- Holds a driving camera so that its tilt can be set by hand.
- Datum: the tilt axis, camera hanging below.
- Above: a fork with a 6 mm slot, squeezed by an M5 thumb screw on the axis. Its ears are round, 8 in radius and 15 wide over both.
- The fork has a chamber over the axis, 13 in radius. Its two end faces slope at 45 degrees, each 3 off a line through the axis. Tilt must end there, 45 degrees each way.
- Camera: 28 x 30 x 30, 45 g, two M3 threads 20 apart along the axis, in its top face. Button heads, 1.65 high.
- Bumps of 3 g; rain and sun.
- 20 a year.

Twenty small pieces a year with a tongue, a plate and a stop in one are a case for printing. Sintered PA12 is tough and needs no supports.

The tongue is 6 thick to fill the fork, with an 8 radius round a 5.3 hole, so it matches the ears that squeeze it. The load is tiny: 45 g at 3 g, about 29 below the axis, is 0.04 N·m, and friction holds that easily.

A lug 6 wide rises to a 12 radius. Half its width is the 3 mm by which the chamber's faces are offset, so it meets them flat at exactly 45 degrees.

The plate is 24 x 28 x 3, with its underside 14 below the axis. Its upper face is then 3 below the ears, and the 1.65 screw heads pass under them at every tilt.

The model, in FreeCAD:

```python
"""Camera cradle."""

import math

import FreeCAD as App
import Part
from FreeCAD import Vector

CLEAR = {3: 3.4, 4: 4.5, 5: 5.5, 6: 6.6, 8: 9}
LOBE_R = 8
TONGUE_T = 6
LUG_W = 6
LUG_R = 12
CRADLE = (24, 28, 3)
CRADLE_DROP = 14
CRADLE_SCREW_Y = 10

# Base plate with rounded corners and two screw holes
plate = Part.makeBox(*CRADLE, Vector(-CRADLE[0] / 2, -CRADLE[1] / 2, -CRADLE_DROP))
plate = plate.makeFillet(3, [e for e in plate.Edges if e.BoundBox.ZLength > 1])
for y in (-CRADLE_SCREW_Y, CRADLE_SCREW_Y):
    plate = plate.cut(
        Part.makeCylinder(CLEAR[3] / 2, CRADLE[2] + 2, Vector(0, y, -CRADLE_DROP - 1))
    )


# Tongue with a round lobe and a lug on top
def pt(x, z):
    return Vector(x, -TONGUE_T / 2, z)


w = LUG_W / 2
lug_z = math.sqrt(LOBE_R**2 - w**2)
mid = math.atan2(lug_z, w) / 2
mid_x, mid_z = LOBE_R * math.cos(mid), LOBE_R * math.sin(mid)
bottom = 1 - CRADLE_DROP

outline = Part.Wire([
    Part.makeLine(pt(-LOBE_R, bottom), pt(LOBE_R, bottom)),
    Part.makeLine(pt(LOBE_R, bottom), pt(LOBE_R, 0)),
    Part.Arc(pt(LOBE_R, 0), pt(mid_x, mid_z), pt(w, lug_z)).toShape(),
    Part.makeLine(pt(w, lug_z), pt(w, LUG_R)),
    Part.makeLine(pt(w, LUG_R), pt(-w, LUG_R)),
    Part.makeLine(pt(-w, LUG_R), pt(-w, lug_z)),
    Part.Arc(pt(-w, lug_z), pt(-mid_x, mid_z), pt(-LOBE_R, 0)).toShape(),
    Part.makeLine(pt(-LOBE_R, 0), pt(-LOBE_R, bottom)),
])
tongue = Part.Face(outline).extrude(Vector(0, TONGUE_T, 0))
tongue = tongue.cut(
    Part.makeCylinder(2.65, TONGUE_T + 2, Vector(0, -TONGUE_T / 2 - 1, 0), Vector(0, 1, 0))
)

result = plate.fuse(tongue).removeSplitter()
Part.show(result)
```
